- Fills the front wall of a cart's load box.
- It closes a frame of 30 mm square steel tube with a clear opening of 640 × 482 mm. Datum: the opening's lower edge, its middle, and the frame's front face.
- Two straps, 4 mm thick, lie behind the plane of the front face, 150 mm each side. They run from the top rail down to 282 mm above the datum, and need backing at their lower ends.
- Two M6 bolts of a control console pass through straps and wall, 302 mm up and 150 mm each side.
- Load: 100 kg sliding forward as the cart brakes on a ramp, about 240 N.
- Goods knock against the inside; rain on both sides.
- 50 a year.

Goods will lean on a span of 640 mm, and a flat thin sheet would drum and dent. I fold 1 mm DC01 so that its shape gives the stiffness.

Four bends across the full width raise a band 170 mm high in the middle, 15 mm proud of the strips above and below. The slopes are 65 mm high, so the bends are shallow and bags do not catch on them.

The band's outer face lies 4 mm behind the frame's front, which is the straps' thickness: they lie on it and end flush. It runs from 156 to 326 mm, so both console bolts, at 302 mm, go through it in 6.6 mm holes.

The strips at top and bottom lie 19 mm behind the frame's face, well inside the 30 mm tubes. The panel is stitch welded there and powder coated with the frame.

The part in CadQuery (millimetres):

```python
"""Front panel."""

import math
import cadquery as cq

CLEAR = {3: 3.4, 4: 4.5, 5: 5.5, 6: 6.6, 8: 9}  # clearance holes, ISO 273
CELL = 30
BASE_Z = 390
BASE_TOP = BASE_Z + 2 * CELL
FLOOR_T = 3
BOX_W = 700
RIM_Z = 995
BOX_Z = BASE_TOP + FLOOR_T
TUBE = 30
END_L = BOX_W - 2 * TUBE
PANEL_H = RIM_Z - BOX_Z - 2 * TUBE
PANEL_T, PANEL_R, BAND_H, BAND_SLOPE, BAND_IN, VALLEY_IN = 1, 2, 170, 65, 4, 19
BACK_BOLT_X = 150
BACK_BOLT_Z = 785


def bends(body, *depths):
    """Edges along the bends at these y positions."""
    return body.edges("|X").filter(
        lambda e: 1 < e.Center().z < PANEL_H - 1
        and any(abs(e.Center().y - y) < 1e-3 for y in depths)
    )


length = END_L
holes = [(s * BACK_BOLT_X, BACK_BOLT_Z - BOX_Z - TUBE) for s in (1, -1)]

band = [PANEL_H / 2 + s * BAND_H / 2 for s in (1, -1)]
path = [(VALLEY_IN, PANEL_H), (VALLEY_IN, band[0] + BAND_SLOPE), (BAND_IN, band[0]), (BAND_IN, band[1]), (VALLEY_IN, band[1] - BAND_SLOPE), (VALLEY_IN, 0)]

# the mitred corners of the other side of the sheet
mitre = PANEL_T * math.tan(math.atan2(VALLEY_IN - BAND_IN, BAND_SLOPE) / 2)
shifts = [0, -mitre, -mitre, mitre, mitre, 0]
other = [(y + PANEL_T, z + dz) for (y, z), dz in zip(path, shifts)]

panel = cq.Workplane("YZ").polyline(path + other[::-1]).close().extrude(length / 2, both=True)
panel = bends(panel, VALLEY_IN, BAND_IN + PANEL_T).fillet(PANEL_R)
panel = bends(panel, VALLEY_IN + PANEL_T, BAND_IN).fillet(PANEL_R + PANEL_T)

bolts = cq.Workplane("XZ").pushPoints(holes).circle(CLEAR[6] / 2).extrude(TUBE, both=True)

result = panel.cut(bolts)
```
